This housing links a rover arm's forearm to its tool. From the crossing of the pitch axis x and the tool axis y: a 40 mm servo case reaches in from -x to -8.4. Its 20 mm output flange ends at -6.4, with four M2.5 threads and a 2 mm dowel, 2.5 proud, on a 7 mm radius: the dowel toward +z, the threads at 45 degrees to y and z. The forearm's 44 mm barrel ends at x = -23.4. On y, a 24 mm adapter with a 10 mm bore ends at 37.5; it has radial M2 threads at y = 40.8, at 30, 120 and 210 degrees from x toward z. The tool begins at 44.5. The +x end stays open for tools, and takes a 41.5 x 2.5 mm cap over a bar 36.8 x 8 x 2.5, with M2 screws at z = ±16. Cables with 5 mm plugs pass from servo to tool. Peak torque is 4 N m; four are needed a year.

Four a year don't pay for a pattern, so I mill the housing from a 6061 block, with a ball-milled 14 mm blend from barrel to neck.

The barrel is 44 mm across like its neighbour and 46 long, which leaves a 0.4 mm gap at the seam. A 40.6 mm bore clears the turning servo case and leaves 1.7 mm of wall. It ends at a 3 mm web with a 1 mm deep pilot for the output. If the dowel takes the whole peak, it presses with 4/0.007 = 571 N, or 114 MPa on the web; the four screws help. An 8 mm hole passes the cables.

Behind the web is a room for the screwdriver, with two flats for the bar. The neck is 34 mm thick and seats the adapter 6.6 mm deep. Its countersinks stand 0.04 mm nearer the seat's floor than the threads, so the screws draw the two together.

CAD program (build123d, mm):

```python
"""Wrist housing."""

import functools
import math
from typing import NamedTuple
from build123d import *

PITCH = {2: 0.4, 2.5: 0.45, 3: 0.5, 4: 0.7, 5: 0.8, 6: 1.0}
CLEARANCE = {2: 2.4, 2.5: 2.9, 3: 3.4, 4: 4.5, 5: 5.5, 2.2: 2.6, 2.9: 3.3}
PILOT = {2.2: 1.7, 2.9: 2.3}  # for tapping screws in nylon
CAP_HEAD = {2: 3.8, 2.5: 4.5, 3: 5.5, 4: 7, 5: 8.5}  # ISO 4762
SUNK_HEAD = 2.24  # ISO 10642, times d
PIN_GRIP = 0.02
PIN_PLAY = 0.02
LEAD_IN, REAMING = 0.5, 0.2
CASE_D = 50
OUTPUT_D = 34
SERVO_D = 40
SERVO_L = 48
SERVO_OUTPUT_D = 20
SERVO_PROUD = 2
SERVO_BORE = 6
SERVO_SCREW_R = 7
SEAM = 0.4
ADAPTER_D = 44
NECK_DRAW = 0.04
TOOL_DROP = 44.5
WEB = 3
RECESS = 1
SERVO_SEAT = 31
CAP_RIM = 1.25
CAP_T = 2.5
BRIDGE_T = 2.5
EAR_R = 5.5
TOOL_ADAPTER_D, TOOL_ADAPTER_T, NECK_WAY_D, WRIST_SCREW_ANGLES, WRIST_SCREW_TURN = 24, 8, 10, (0, 180, 270), 210


class Tee(NamedTuple):
    """A joint housing: a barrel along X, with the seam at -X and the cap at +X, and a neck along +Y that blends into it."""

    barrel_d: float
    length: float
    neck_d: float
    reach: float
    blend_r: float


WRIST_TEE = Tee(44, 46, 34, TOOL_DROP - SEAM, 14)
TEE_WALL = 3.5


def frame(origin=(0, 0, 0), z=(0, 0, 1), x=None):
    return Location(Plane(origin, x_dir=x, z_dir=z))


def spot(place, point=(0, 0, 0)):
    """A point of a frame, seen from outside it."""
    return tuple(round(v, 4) for v in (place * Pos(*point)).position)


def way(place, direction=(0, 0, 1)):
    """A direction of a frame, seen from outside it."""
    return tuple(round(v, 6) + 0.0 for v in (Vector((place * Pos(*direction)).position) - place.position).normalized())


def polar(r, angle, z=0):
    return (r * math.cos(math.radians(angle)), r * math.sin(math.radians(angle)), z)


def circle_of(count, r, z=0, start=0):
    return [polar(r, start + 360 * k / count, z) for k in range(count)]


UP = (0, 0, 1)
FORWARD = (0, -1, 0)
BACK = (0, 1, 0)


class Holes(NamedTuple):
    """Holes that enter at points, on a face that looks along out. A thread's d is its major diameter; sink is the mouth of a 90 degree countersink."""

    points: list
    out: tuple
    d: float
    depth: float
    pitch: float = 0
    blind: bool = False
    sink: float = 0
    reamed: bool = False

    def moved(self, place):
        return self._replace(points=[spot(place, p) for p in self.points], out=way(place, self.out))

    def mirrored(self):
        return self._replace(points=[(-x, y, z) for x, y, z in self.points], out=(-self.out[0], *self.out[1:]))

    @property
    def drilled(self):
        """How deep the full diameter of the drill goes."""
        return self.depth + (1.6 * self.pitch + 0.5 * self.reamed if self.blind else 0)


class Screws(NamedTuple):
    """Screws whose heads bear at seats and look along out; grip is the thickness that they clamp."""

    seats: list
    out: tuple
    d: float
    length: float
    grip: float

    def moved(self, place):
        return self._replace(seats=[spot(place, p) for p in self.seats], out=way(place, self.out))

    def within(self, place):
        return self.moved(place.inverse())

    def both_sides(self):
        return self._replace(seats=[*self.seats, *((-x, y, z) for x, y, z in self.seats)])

    def at_depth(self, depth):
        return [tuple(Vector(p) - Vector(self.out) * depth) for p in self.seats]

    def clear(self, sunk=False, skip=0):
        return Holes(self.at_depth(skip), self.out, CLEARANCE[self.d], self.grip - skip, sink=round(SUNK_HEAD * self.d + 0.05, 1) if sunk else 0)

    def counterbore(self, depth):
        return Holes(self.at_depth(-depth), self.out, CAP_HEAD[self.d] + 0.5, depth, blind=True)

    def tapped(self, through=0):
        pitch = PITCH[self.d]
        return Holes(self.at_depth(self.grip), self.out, self.d, through or round(self.length - self.grip + 1.6 * pitch, 1), pitch, not through)

    def pilot(self):
        return Holes(self.at_depth(self.grip), self.out, PILOT[self.d], self.length - self.grip + 1, blind=True)

    def places(self, *frames):
        return [place * frame(p, self.out) for place in frames or [Location()] for p in self.seats]


class Dowels(NamedTuple):
    """Dowels that are set into a face which looks along out, and stand so far proud of it."""

    points: list
    out: tuple
    d: float
    length: float
    proud: float

    def moved(self, place):
        return self._replace(points=[spot(place, p) for p in self.points], out=way(place, self.out))

    def within(self, place):
        return self.moved(place.inverse())

    def both_sides(self):
        return self._replace(points=[*self.points, *((-x, y, z) for x, y, z in self.points)])

    def pressed(self):
        return Holes(self.points, self.out, self.d - PIN_GRIP, self.length - self.proud, blind=True, reamed=True)

    def bonded(self):
        """In a bought unit they are set with retaining compound, so that no pressing force goes through its bearing."""
        return self.pressed()._replace(d=self.d + PIN_PLAY)

    def slip(self, through=0, skip=0):
        """The holes of a mate that begins skip above the face: through it, or blind."""
        mouths = [tuple(Vector(p) + Vector(self.out) * skip) for p in self.points]
        return Holes(mouths, tuple(-v + 0.0 for v in self.out), self.d + PIN_PLAY, through or self.proud - skip + 0.5, blind=not through, reamed=True)

    def places(self, *frames):
        return [place * frame(p, self.out) * Pos(0, 0, self.proud - self.length) for place in frames or [Location()] for p in self.points]


def seat(point, out, d, depth):
    """A bore with a flat floor and a lead-in."""
    return Holes([point], out, d, depth, blind=True, sink=d + 2 * LEAD_IN)


def in_barrel(tee, depth, facing):
    """A frame on a tee's axis, so far in from the seam; its z looks toward the cap (1) or the seam (-1)."""
    return frame((depth - tee.length / 2, 0, 0), (facing, 0, 0), (0, 1, 0))


SERVO_DEPTH = SERVO_L - SERVO_SEAT - SEAM
SERVO_IN_WRIST = in_barrel(WRIST_TEE, SERVO_DEPTH, 1)
TOOL_ON_WRIST = frame((0, TOOL_DROP, 0), FORWARD, (1, 0, 0))
SERVO_IN_TOOL = Pos(0, 0, SERVO_PROUD - WEB)
SERVO_IN_NECK = TOOL_ON_WRIST * SERVO_IN_TOOL * Rot(0, 0, WRIST_SCREW_TURN)
SERVO_SCREWS = Screws(circle_of(4, SERVO_SCREW_R, WEB, 45), UP, 2.5, 6, WEB)
SERVO_DOWELS = Dowels([(0, SERVO_SCREW_R, 0)], UP, 2, 6, 2.5)
WRIST_SEAT = TOOL_ADAPTER_T - WEB + SERVO_PROUD - SEAM
WRIST_SCREWS = [Screws([polar(WRIST_TEE.neck_d / 2, a, TOOL_ADAPTER_T - WRIST_SEAT / 2)], polar(1, a), 2, 10, (WRIST_TEE.neck_d - TOOL_ADAPTER_D) / 2) for a in WRIST_SCREW_ANGLES]
CAP_SCREW = Screws([(0, 0, 0)], UP, 3, 5, CAP_T)


def room_d(tee):
    return tee.barrel_d - 2 * TEE_WALL


def bridge_screws(tee):
    """In the frame of the cap."""
    r = room_d(tee) / 2 - 2.5
    return Screws([(0, y, -CAP_SCREW.grip) for y in (-r, r)], UP, 2, 6, BRIDGE_T)


def slab(w, h, z0, z1, at=(0, 0), mode=Mode.ADD):
    with Locations((*at, (z0 + z1) / 2)):
        Box(w, h, abs(z1 - z0), mode=mode)


def drill(*sets):
    """Threads are plain at their major diameter; under a blind one, as under a reamed hole, lies the rest of its core hole."""
    below = (Align.CENTER, Align.CENTER, Align.MAX)
    for holes in sets:
        with Locations(*(frame(p, holes.out) * Pos(0, 0, 0.5) for p in holes.points)):
            Cylinder(holes.d / 2, holes.depth + (0.5 if holes.blind else 1), align=below, mode=Mode.SUBTRACT)
            if holes.drilled > holes.depth:
                Cylinder((holes.d - (holes.pitch or REAMING)) / 2, holes.drilled + 0.5, align=below, mode=Mode.SUBTRACT)
            if holes.sink:
                Cone(holes.d / 2 - 0.1, holes.sink / 2 + 0.5, (holes.sink - holes.d) / 2 + 0.6, align=below, mode=Mode.SUBTRACT)


def blend(tee, turn):
    """Where a ball that rolls round the neck, on the barrel or over its end, leaves the neck, is halfway, and touches the barrel."""
    r, half = tee.barrel_d / 2 - min(0.2, tee.blend_r / 60), tee.length / 2 + 0.05
    out = Vector(math.cos(turn), 0, math.sin(turn))
    x, _, z = out * (tee.neck_d / 2 + tee.blend_r)
    past = max(abs(x) - half, 0)
    far = r + math.sqrt(tee.blend_r**2 - past**2)
    ball = Vector(x, math.sqrt(far**2 - z**2), z)
    start, touch = ball - out * tee.blend_r, Vector(x - math.copysign(past, x), ball.Y * r / far, z * r / far)
    return start, ball + ((start + touch) / 2 - ball).normalized() * tee.blend_r, touch


@functools.cache
def tee_body(tee):
    sections = []
    for k in range(25):
        start, middle, touch = blend(tee, math.pi * k / 24)
        mouth, core = Vector(start.X, tee.reach + 1, start.Z), Vector(start.X / 4, 0, start.Z / 4)
        back = [touch, core, core + Vector(0, mouth.Y, 0), mouth, start]
        sections.append(Wire([Edge.make_three_point_arc(start, middle, touch), *(Edge.make_line(a, b) for a, b in zip(back, back[1:]))]))
    half = Solid.make_loft(sections)
    with BuildPart() as body:
        Cylinder(tee.barrel_d / 2, tee.length, rotation=(0, 90, -90))
        add([half, half.mirror(Plane.XY)])
        with BuildSketch(Plane.XZ):
            Circle(tee.neck_d / 4)
        extrude(amount=-tee.reach - 1)
        slab(tee.length, 2 * tee.reach, -tee.barrel_d, tee.barrel_d, mode=Mode.INTERSECT)
    return body.part


def from_seam(tee, d, depth, start=0, lead=False):
    return Holes([(start - tee.length / 2, 0, 0)], (-1, 0, 0), d, depth - start, blind=True, sink=d + 2 * LEAD_IN if lead else 0)


def cap_end(tee):
    """The cap's seat, the room of the bridge, and the bridge's threads."""
    end, out = (tee.length / 2, 0, 0), (1, 0, 0)
    cap_seat = Holes([end], out, tee.barrel_d - 2 * CAP_RIM + 0.1, CAP_T, blind=True)
    return [cap_seat, Holes([end], out, room_d(tee), CAP_SCREW.grip + BRIDGE_T, blind=True), bridge_screws(tee).moved(in_barrel(tee, tee.length, 1)).tapped()]


class Housing(NamedTuple):
    """A tee, how far from the seam the room under its cap begins, and its holes at the seam and in the neck; fits are the bored diameters of all the arm's housings, of which this one has the last two."""

    tee: Tee
    room: float
    seam: list
    neck: list
    fits: tuple = (CASE_D, OUTPUT_D, ADAPTER_D, SERVO_D, SERVO_OUTPUT_D, TOOL_ADAPTER_D)


SERVO_ROOM_D = SERVO_D + 0.6
WRIST_HOUSING = Housing(WRIST_TEE, SERVO_DEPTH + WEB, [
    from_seam(WRIST_TEE, SERVO_ROOM_D, SERVO_DEPTH - RECESS, lead=True),
    from_seam(WRIST_TEE, SERVO_OUTPUT_D, SERVO_DEPTH, SERVO_DEPTH - RECESS),
    from_seam(WRIST_TEE, SERVO_BORE + 2, SERVO_DEPTH + WEB + 1, SERVO_DEPTH),
    SERVO_DOWELS.moved(SERVO_IN_WRIST).slip(WEB),
    SERVO_SCREWS.moved(SERVO_IN_WRIST).clear()], [
    seat((0, WRIST_TEE.reach, 0), BACK, TOOL_ADAPTER_D, WRIST_SEAT),
    Holes([(0, WRIST_TEE.reach - WRIST_SEAT, 0)], BACK, NECK_WAY_D, WRIST_TEE.reach - WRIST_SEAT - room_d(WRIST_TEE) / 2 + 1.5, blind=True),
    *(s.moved(SERVO_IN_NECK * Pos(0, 0, NECK_DRAW)).clear(sunk=True) for s in WRIST_SCREWS)])


def room_sketch(tee):
    """The two flats carry the bridge."""
    with BuildSketch(Plane.YZ.offset(tee.length / 2)) as room:
        Circle(room_d(tee) / 2)
        Rectangle(tee.barrel_d, room_d(tee) - 9, mode=Mode.INTERSECT)
        fillet([v for v in room.vertices() if abs(v.Y) > 1], EAR_R)
    return room.sketch


def hollow_tee(housing):
    tee = housing.tee
    add(tee_body(tee))
    extrude(room_sketch(tee), housing.room - tee.length, mode=Mode.SUBTRACT)
    drill(*cap_end(tee), *housing.seam, *housing.neck)


with BuildPart() as housing:
    hollow_tee(WRIST_HOUSING)

result = housing.part
```
